A floor-standing cabinet houses a transformer beside a welding robot. Its floor and roof are folded trays, 486 mm deep and 706 mm wide, with 30 mm rims that turn into the cabinet; their outer faces lie 940 mm apart. The transformer stands on the floor tray, so the walls don't carry its weight.

Design the walls. Heights are from the bottom.

- The front stays open for a screwed-on panel: four M4 screws, 666 mm apart across, at heights of 50 and 890 mm. The panel comes off for service, with no access to nuts.
- The right wall, seen from the front, takes two 120 mm fans at mid-depth, at heights of 200 and 790 mm. Each has four M4 screws on a 105 mm square.
- The back needs an M6 earth screw at 600 mm, 220 mm right of the middle.
- Indoor use, powder coated, 30 a year.

Back and side walls can be one sheet, so I wrap them: four bends in 2 mm DC01, with no corner seams. The outside is 490 x 710 mm, which fits round the two trays. Their rims lap the walls for plug welds. The rims have no holes, and a closed sheet would leave nothing to weld through. So the sheet has Ø8 holes along the back and both sides, 18 mm from the top and bottom edges and 150 mm apart, where they lie over the 30 mm rims. Top and bottom each have five in the back and three in each side, 22 in all.

Both front edges turn inward by 30 mm. These returns stiffen the open front and carry the panel's screws. Their holes are 5.4 mm, for self-clinching M4 nuts, because 2 mm of sheet would give a thread fewer than three turns.

Each fan has a Ø116 opening, which comes within 2 mm of the edges of the fan's square frame, and four 4.5 mm holes. The earth screw gets a 6.6 mm hole in the back. All of this is laser cut in the flat, so bending is the only other forming step.

The sheet is too large for tumbling. Its edges are broken by brushing before it is bent.

The model, in FreeCAD:

```python
"""Low shell. Its bottom lies on z = 0. Its open front lies on x = 0 and faces -x, which is BACK here; its right, seen from the front, is -y."""

import FreeCAD as App
import Part
from FreeCAD import Vector

FRONT, BACK = Vector(1, 0, 0), Vector(-1, 0, 0)
RIGHT = Vector(0, -1, 0)
CLEAR = {3: 3.4, 4: 4.5, 5: 5.5, 6: 6.6, 8: 9, 10: 11, 12: 13.5, 16: 18}
EDGE_BREAK = 0.25  # on cut edges that a hand meets
SHEET_T = 2
RETURN_W = 30
LOW = (490, 710, 940)
FAN = 120
FAN_HOLES = 105
FAN_Z = (200, 790)
CLINCH = (5.4, 0.9, 7.9, 2)
EARTH_AT = (-220, 600)
WELD_HOLE, WELD_PITCH = (8, 18), 150  # for plug welds to the trays' rims: diameter, distance from the sheet's edge


def grid(xs, ys, zs):
    xs, ys, zs = (v if isinstance(v, (tuple, list)) else (v,) for v in (xs, ys, zs))
    return [Vector(x, y, z) for x in xs for y in ys for z in zs]


def pair(apart, middle=0):
    return middle - apart / 2, middle + apart / 2


def drilled(spots, way, d, depth):
    """Cylinders that pass 1 mm beyond both sides of the sheet."""
    return [Part.makeCylinder(d / 2, depth + 2, spot + way, way * -1) for spot in spots]


def clearance(spots, way, screw, depth):
    return drilled(spots, way, CLEAR[screw], depth)


def rounded_block(xs, ys, zs, radius):
    """A box between the given planes, with its upright edges rounded."""
    box = Part.makeBox(xs[1] - xs[0], ys[1] - ys[0], zs[1] - zs[0], Vector(xs[0], ys[0], zs[0]))
    return box.makeFillet(radius, [e for e in box.Edges if e.BoundBox.ZLength > 1])


def cabinet_shell(size, *cuts):
    depth, width, height = size
    outside = rounded_block((0, depth), pair(width), (0, height), 2 * SHEET_T)
    inside = rounded_block((SHEET_T, depth - SHEET_T), pair(width - 2 * SHEET_T), (-1, height + 1), SHEET_T)
    opening = Part.makeBox(11, width - 2 * RETURN_W, height + 2, Vector(-1, RETURN_W - width / 2, -1))
    shell = outside.cut(inside).cut(opening)
    return shell.cut([hole for cut in cuts for hole in cut])


def clinch_seats(spots, way):
    return drilled(spots, way, CLINCH[0], SHEET_T)


def earth_stud(size):
    return clearance([Vector(size[0], *EARTH_AT)], FRONT, 6, SHEET_T)


FANS = grid(LOW[0] / 2, -LOW[1] / 2, FAN_Z)
FAN_CORNERS = grid(pair(FAN_HOLES), pair(FAN_HOLES), 0)
PANEL_SPOTS = grid(0, pair(LOW[1] - 2 * RETURN_W + 16), pair(LOW[2] - 100, LOW[2] / 2))
PANEL_SEATS = clinch_seats(PANEL_SPOTS, BACK)
WELD_Z = pair(LOW[2] - 2 * WELD_HOLE[1], LOW[2] / 2)
BACK_WELDS = drilled(grid(LOW[0], [k * WELD_PITCH for k in range(-2, 3)], WELD_Z), FRONT, WELD_HOLE[0], SHEET_T)
SIDE_WELDS = [drilled(grid([LOW[0] / 2 + k * WELD_PITCH for k in (-1, 0, 1)], -s * LOW[1] / 2, WELD_Z), RIGHT * s, WELD_HOLE[0], SHEET_T) for s in (-1, 1)]


def low_shell_blank():
    fan_screws = clearance([fan + Vector(s.x, 0, s.y) for fan in FANS for s in FAN_CORNERS], RIGHT, 4, SHEET_T)
    return cabinet_shell(LOW, drilled(FANS, RIGHT, FAN - 4, SHEET_T), fan_screws, PANEL_SEATS, earth_stud(LOW), BACK_WELDS, *SIDE_WELDS)


def is_sharp(edge):
    """True for the outlines of the top and bottom and the upright edges of the returns."""
    c = edge.CenterOfMass
    at_end = c.z < 0.001 or c.z > LOW[2] - 0.001
    at_return = abs(abs(c.y) - (LOW[1] / 2 - RETURN_W)) < 0.001
    return at_end or at_return


blank = low_shell_blank()
sharp = [edge for edge in blank.Edges if is_sharp(edge)]

result = blank.makeChamfer(EDGE_BREAK, sharp)
Part.show(result)
```
